Cover the sprung right drive wheel of a floor robot, and stop its arm at both ends of travel. x is outward from the robot's centre, y forward from the axle, z up from the floor (mm).

- Tyre: radius 32.5, x 107 to 123, axle at z 32.5. Motor: 24.4 thick, at y 44, z 49.7, out to x 133. Gear case: x 80 to 97, up to z 63.4.
- The arm turns on a 4 mm pin at y 52.5, z 21, and drops 16°. This part holds the pin down.
- Raised, the arm stops at its 13.6 mm axle boss, x 97 to 113: 200 N.
- An arm lug, 2.4 thick at x 95.8, holds a 7.4 N spring at z 70.2, whose other eye lies 84 behind. A switch finger rises at x 81.6; its switch lies on this part's roof, with 2.1 mm holes at (82, 25) and (88.5, 25).
- Base seat at z 21, screw bosses at (88, 65.8), (92, −44.5), (121, −44.5). Deck at z 73.5.
- Wires cross on top. The motor's cable leaves through the front wall at x 116.5, z 28.
- 50,000 a year.

The part is a dirt shield that also takes the arm's stop loads, so I mould it in PA6 with 30% glass: a box with 2.3 mm walls and a 2 mm roof at z 65.5. Only over the tyre does the roof rise, to 68.8, which leaves 1.8 mm above the tread.

A prop, 1.9 mm thick at its foot, hangs from the roof down to the axle boss and runs back to the rear wall. The 200 N goes through it into the box and tries to lift it. The tyre's middle lies 12.3 mm further out than the prop, so the arm also tips, and the pin's outer end lifts the box by 200 × 12.3 / 58 = 42 N more. Of the three screwed ears the outer rear one takes the most, about 150 N. It is 3 mm thick and 7.6 wide, with its screw 5 mm from the wall, so it bends at about 66 MPa; the damp material bears about 100.

The lower edge has half-round notches that hold the pivot pin in its seat.

Two slots let lug and switch finger through. The lug's slot ends where the arm has dropped by 16°, so its edge is the lower stop. Behind it stands a post for the spring's fixed eye. It reaches z 73, so the deck, 0.5 mm above, keeps the eye on. A peg and a screw boss hold the switch, and low fences form a channel 4.2 mm wide for the wires.

CAD program (build123d, mm):

```python
"""Right wheel hood. Keeps dirt in the wheel well and holds the pivot pin down; a prop over the axle takes the robot's weight, and the end of a slot stops the drop.
Here y is counted from the robot's centre, so the axle lies at y -18."""

import math
from build123d import *

def pair(x, y):
    """A place on the right and its twin on the left."""
    return [(x, y), (-x, y)]


def bearing(a, b):
    """The direction from a to b, in degrees."""
    return math.degrees(math.atan2(b[1] - a[1], b[0] - a[0]))


def lean(height, angle=1):
    """How far a drafted wall moves over its height."""
    return height * math.tan(math.radians(angle))


THIN = 2.0
DRAFT = 1
CLEAR = 3.2
BOSS = 6.2
SMALL_BOSS = 4.6
SWITCH_HOLE = (3.25, -6.3)
SWITCH_PILOT, SWITCH_PEG_D = 1.6, 1.9  # for a 2 mm thread-forming screw
WHEEL_X = 115
AXLE_Y = -18
WHEEL_R = 32.5
WHEEL_W = 16
CASE_X, CASE_DEPTH = 97, 14.4
PIVOT, PIVOT_PIN, DROP = (52.5, -11.5), (4, 60), 16  # a trailing arm: driving forward presses the tyre down
PIVOT_Y, PIVOT_Z = AXLE_Y + PIVOT[0], WHEEL_R + PIVOT[1]
BOSS_D = 13.6
LUG_U = (49.7, 52.5)
LUG_T = 2.4
ARM_SPRING_L = 84
HOOD_FRONT, HOOD_REAR = AXLE_Y + 60.8, AXLE_Y - 39.5
HOOD = [(75.2, HOOD_REAR, 4), (129, HOOD_REAR, 5), (129, AXLE_Y + 13, 6), (136.3, AXLE_Y + 22, 6), (136.3, HOOD_FRONT, 4), (75.2, HOOD_FRONT, 4)]
HOOD_Z, ARCH_Z, HOOD_WALL, HOOD_EAR, PROP_W = 65.5, 68.8, 2.3, 3, (4.5, 6.9)
HOOD_SCREWS = [(88, HOOD_FRONT + 5), (92, HOOD_REAR - 5), (121, HOOD_REAR - 5)]
DROP_SWITCH_AT = (85.2, PIVOT_Y - 21.2)
MOTOR_LEAD_X = 116.5
MOTOR_LEAD_Z = 28
CHANNEL_X, CHANNEL_Y, CHANNEL_W, FENCE, FENCE_Z = 102.4, HOOD_FRONT - 4.3, 4.2, 1.3, 73  # the leads' way over each hood, shut by the deck
CUT = Mode.SUBTRACT


def outline(*corners):
    """A closed outline through corners (x, y), or (x, y, radius) where it is rounded."""
    with BuildSketch() as plan:
        Polygon(*[c[:2] for c in corners], align=None)
        for x, y, radius in (c for c in corners if len(c) == 3):
            fillet(plan.vertices().sort_by_distance((x, y, 0))[0], radius)
    return plan.sketch


def rect(length, width, *places, r=0):
    with BuildSketch() as plan:
        with Locations(*(places or [(0, 0)])):
            RectangleRounded(length, width, r) if r else Rectangle(length, width)
    return plan.sketch


def between(xs, ys, r=0):
    """A rectangle given by its sides."""
    return rect(abs(xs[1] - xs[0]), abs(ys[1] - ys[0]), (sum(xs) / 2, sum(ys) / 2), r=r)


def rounds(d, *places):
    with BuildSketch() as plan:
        with Locations(*(places or [(0, 0)])):
            Circle(d / 2)
    return plan.sketch


def oblong(length, width, at=(0, 0), turn=0):
    with BuildSketch() as plan:
        with Locations(at):
            SlotOverall(length, width, rotation=turn)
    return plan.sketch


def grown(sketch, by):
    with BuildSketch() as plan:
        add(sketch)
        offset(amount=by)
    return plan.sketch


def link(a, b, width):
    """A round-ended bar from a to b."""
    return oblong(math.dist(a, b) + width, width, ((a[0] + b[0]) / 2, (a[1] + b[1]) / 2), bearing(a, b))


def rise(sketch, z0, z1, draft=DRAFT, mode=Mode.ADD):
    """Extrudes an outline from height z0 up or down to z1; it narrows on the way by the draft."""
    way = (0, 0, math.copysign(1, z1 - z0))
    bodies = extrude(Pos(0, 0, z0) * sketch, abs(z1 - z0), dir=way, mode=Mode.PRIVATE).solids()
    if draft:
        bodies = [body.draft(body.faces() - body.faces().filter_by(Plane.XY), Plane((0, 0, z0), z_dir=way), draft) for body in bodies]
    add(bodies, mode=mode)


def bore(d, places, z0, z1):
    """Straight holes between two heights."""
    rise(rounds(d, *places), z0, z1, 0, CUT)


def pilot(d, places, z0, z1):
    """Holes for thread-forming screws: straight as far as the screw reaches, and drafted beyond."""
    grip = z0 + math.copysign(min(abs(z1 - z0), 3.5 * d), z1 - z0)
    bore(d, places, z0, grip)
    if abs(z1 - grip) > 0.1:
        rise(rounds(d, *places), grip, z1, 0.6, CUT)


def across(sketch, x0, x1, mode=Mode.ADD):
    """Extrudes an outline (y, z) along x."""
    add(extrude(Plane.YZ.offset(x0) * sketch, x1 - x0, dir=(1, 0, 0), mode=Mode.PRIVATE), mode=mode)


DROP_SCREW, DROP_PEG = ((DROP_SWITCH_AT[0] - x, DROP_SWITCH_AT[1] + y) for x, y in pair(*SWITCH_HOLE))


def hood_plan(side, grow=0):
    plan = outline(*[(side * x, y, r) for x, y, r in HOOD])
    return grown(plan, grow) if grow else plan


def switch_peg(at, z):
    rise(rounds(SWITCH_PEG_D, at), z - 0.1, z + 2.6)
    rise(rounds(SWITCH_PEG_D - 0.1, at), z + 2.6, z + 3, 35)


def handed(side, plane=Plane.XY):
    """Turns the right-hand piece that is being built into the left-hand one."""
    if side < 0:
        mirror(about=plane, mode=Mode.REPLACE)


def hood_form(share):
    """The right hood's outside; with a share of the wall, what lies that far inside it."""
    wall = THIN * share
    with BuildPart() as form:
        rise(hood_plan(1, -HOOD_WALL * share), PIVOT_Z - (share > 0), HOOD_Z - wall)
        rise(rect(WHEEL_W + 6.8 - 2 * wall, 42 - 2 * wall, (WHEEL_X, AXLE_Y), r=5 - wall), HOOD_Z - wall - 0.5, ARCH_Z - wall, 3)
    return form.part


def lead_notch():
    """The motor's cable leaves the hood close to the pivot."""
    with BuildPart() as notch:
        rise(rect(6, 8, (MOTOR_LEAD_X, HOOD_FRONT - 1)), PIVOT_Z - 1, MOTOR_LEAD_Z + 3, 3)
    return notch.part


SPRING_X, SPRING_Y = CASE_X - LUG_T / 2, (AXLE_Y + LUG_U[0] - ARM_SPRING_L, AXLE_Y + LUG_U[0])


def channel_fences():
    """Along the hood's front edge, and from there back beside the spring."""
    (near_x, far_x), (near_y, far_y) = ((middle - (CHANNEL_W + FENCE) / 2, middle + (CHANNEL_W + FENCE) / 2) for middle in (CHANNEL_X, CHANNEL_Y))
    start, end, rear, corner = HOOD[0][0] + 5, MOTOR_LEAD_X - 5.5, HOOD_REAR + 2, 2.1
    runs = [[(start, near_y), (near_x - corner, near_y), (near_x, near_y - corner), (near_x, rear)], [(end, near_y), (far_x, near_y), (far_x, rear)], [(start, far_y), (end, far_y)]]
    with BuildSketch() as plan:
        for run in runs:
            with BuildLine():
                Polyline(*run)
                offset(amount=FENCE / 2, kind=Kind.INTERSECTION)
            make_face()
    return plan.sketch


side = 1

(post_y, lug_y), front, cover_x = SPRING_Y, AXLE_Y + LUG_U[1] + 0.3, CASE_X - CASE_DEPTH - THIN / 2
stop = PIVOT_Y + (lug_y - PIVOT_Y) / math.cos(math.radians(DROP)) - lean(HOOD_Z - 0.6 - PIVOT_Z, DROP)
with BuildPart() as hood:
    add(hood_form(0))
    for x, y in HOOD_SCREWS:
        rise(link((x, y), (x, y - math.copysign(4, y)), BOSS + 1.4), PIVOT_Z, PIVOT_Z + HOOD_EAR, 3)
    add(hood_form(1), mode=CUT)
    rise(between([CASE_X + w for w in PROP_W], (HOOD_REAR + 1.5, AXLE_Y + 12)), HOOD_Z - 1, WHEEL_R + BOSS_D / 2 - 0.09, 0.6)
    rise(rect(LUG_T, 2.8, (SPRING_X, post_y - 1.4), r=0.8), HOOD_Z - 0.1, FENCE_Z)  # the post for the spring's eye; the deck keeps it on
    rise(channel_fences(), HOOD_Z - 0.1, FENCE_Z, 0.6)
    switch_peg(DROP_PEG, HOOD_Z)
    rise(rounds(SMALL_BOSS, DROP_SCREW), HOOD_Z - 1, HOOD_Z - 4.3)
    pilot(SWITCH_PILOT, [DROP_SCREW], HOOD_Z, HOOD_Z - 4.3)
    with BuildSketch(mode=Mode.PRIVATE) as slots:
        add(between((SPRING_X - 1.8, SPRING_X + 1.8), (stop, front)))
        add(between((cover_x - 1.6, cover_x + 1.6), (DROP_SWITCH_AT[1] + 0.6, front)))
    rise(slots.sketch, HOOD_Z + 1, HOOD_Z - THIN - 0.01, 0, CUT)
    rise(between((SPRING_X - 1.8, SPRING_X + 1.8), (stop - 22, stop)), HOOD_Z + 1, HOOD_Z - 0.6, 0, CUT)  # room for the spring at full drop
    add(lead_notch(), mode=CUT)
    bore(CLEAR, HOOD_SCREWS, PIVOT_Z, PIVOT_Z + HOOD_EAR)
    across(rounds(PIVOT_PIN[0] + 0.2, (PIVOT_Y, PIVOT_Z)), 70, 140, CUT)
    handed(side, Plane.YZ)

result = hood.part
```
